We need the lid of a racing quadcopter's frame. Measure from the centre of the craft, with the nose toward -y.

It rests on four posts, tapped M3, at (±14.2, -28) and (±9, 32). An SMA antenna socket, 6.35 mm across its thread, is clamped in it at (0, 24.7). At the front it steadies two upright camera plates, 1.5 mm thick, centred on x = ±10.25. Each has two tabs pointing up: one from y = -31 to -28, one from -37.5 to -36. The camera tilts between those plates, and its 12.5 mm lens swings up through the lid's level in front of y = -30.

The craft often lands upside down. It weighs 0.37 kg with its battery, and the antenna is its highest point. Build volume is 2,000 a year, and the sheet's dust must not conduct, because the cutter stands near open electronics.

The lid ties posts and camera plates together and carries little in flight. 1.5 mm phenolic laminate is enough for that, but too weak for a landing on the antenna. A fall of 0.5 m, stopped in 10 mm, can put 0.37 x 9.81 x 51 = 185 N on the antenna, 7.3 mm in front of the rear posts and 52.7 mm behind the front ones. The bending moment is 185 x 7.3 x 52.7 / 60 = 1,190 N mm. Beside the antenna's hole 18.5 mm of width is left, so the stress is 1,190 / (18.5 x 1.5² / 6) = 171 MPa, and phenolic laminate breaks at 100 to 135 MPa. So the lid is made of glass-epoxy laminate (FR4), also 1.5 mm thick, which bears about 340 MPa, twice that stress. It is routed, and its dust does not conduct either, but must be drawn off at the cutter, because glass dust harms skin and lungs.

The nose is a fork. A gap 15 mm wide, back to y = -29.7, lets the 12.5 mm lens rise with 1.25 mm a side. The prongs hold the camera plates: the rear tabs enter closed slots 1.7 x 3.7 mm, and the front tabs enter notches open to the nose, since they end flush with it.

The plate is widest, about 39 mm, near the front posts. It narrows behind them and ends in two ears round the rear posts. The antenna's hole is 6.5 mm and keeps 2 mm of sheet to the dip between the ears. The posts take 3.2 mm holes. A slot 34 x 3.6 mm runs down the middle.

CAD program (CadQuery, mm):

```python
"""Top plate, of glass-epoxy laminate (FR4): phenolic laminate would break in a landing on the antenna."""

import cadquery as cq

SIDES = (1, -1)
M3_CLEAR = 3.2
THIN_T = 1.5
FRONT_POST, REAR_POST = (14.2, -28), (9, 32)  # the front posts, hexagons 5 across flats, clear the camera plates by 0.3 at any angle
POSTS = [(s * x, y) for x, y in (FRONT_POST, REAR_POST) for s in SIDES]
NOSE_Y, TAIL_Y, TAIL_X = -37.5, 36, 12.5
TAIL = [(TAIL_X, TAIL_Y, 3.5), (5.3, TAIL_Y, 3), (4.5, 30, 3)]  # two ears round the rear standoffs
TOP_FORK_X, TOP_FORK_Y, TOP_PRONG_X, TOP_SHOULDER, TOP_NECK = 7.5, -29.7, 12.6, (19.5, -24, 2), (TAIL_X, -6, 75)
TOP_SLOT, TOP_SLOT_Y = (34, 3.6), 0.5
ANTENNA_Y, SMA_HOLE = 24.7, 6.5
CAMERA_W = 19  # the micro camera standard
REAR_TAB = (-31, -28)
FRONT_TAB = (NOSE_Y, -36)
TAB_PLAY = 0.2
TAB_END_PLAY = 0.7
TAB_R = 0.55


def outline(corners, thickness):
    """A plate through corners (x, y, radius)."""
    body = cq.Workplane("XY").polyline([c[:2] for c in corners]).close().extrude(thickness)
    for x, y, radius in corners:
        if radius:
            body = body.edges(cq.selectors.NearestToPointSelector((x, y, thickness / 2))).fillet(radius)
    return body


def both_sides(half):
    """The corners of an outline that is symmetric about x = 0."""
    return half + [(-x, y, r) for x, y, r in reversed(half)]


SIDE_X = (CAMERA_W + THIN_T) / 2


def tab_slots(tab):
    return (
        cq.Workplane("XY")
        .pushPoints([(s * SIDE_X, sum(tab) / 2) for s in SIDES])
        .rect(THIN_T + TAB_PLAY, tab[1] - tab[0] + TAB_END_PLAY)
        .extrude(THIN_T)
        .edges("|Z")
        .fillet(TAB_R)
    )


inner, outer = [SIDE_X + s * (THIN_T + TAB_PLAY) / 2 for s in (-1, 1)]
notch = FRONT_TAB[1] + TAB_END_PLAY / 2
half = [(TOP_FORK_X, TOP_FORK_Y, 1.5), (TOP_FORK_X, NOSE_Y, 0.5), (inner, NOSE_Y, 0), (inner, notch, TAB_R), (outer, notch, TAB_R),
        (outer, NOSE_Y, 0), (TOP_PRONG_X, NOSE_Y, 0.5), TOP_SHOULDER, TOP_NECK, *TAIL]

result = (
    outline(both_sides(half), THIN_T)
    .cut(tab_slots(REAR_TAB))
    .faces(">Z")
    .workplane(origin=(0, 0, 0))
    .pushPoints([(0, TOP_SLOT_Y)])
    .slot2D(*TOP_SLOT, angle=90)
    .cutThruAll()
    .pushPoints(POSTS)
    .hole(M3_CLEAR)
    .pushPoints([(0, ANTENNA_Y)])
    .hole(SMA_HOLE)
)
```
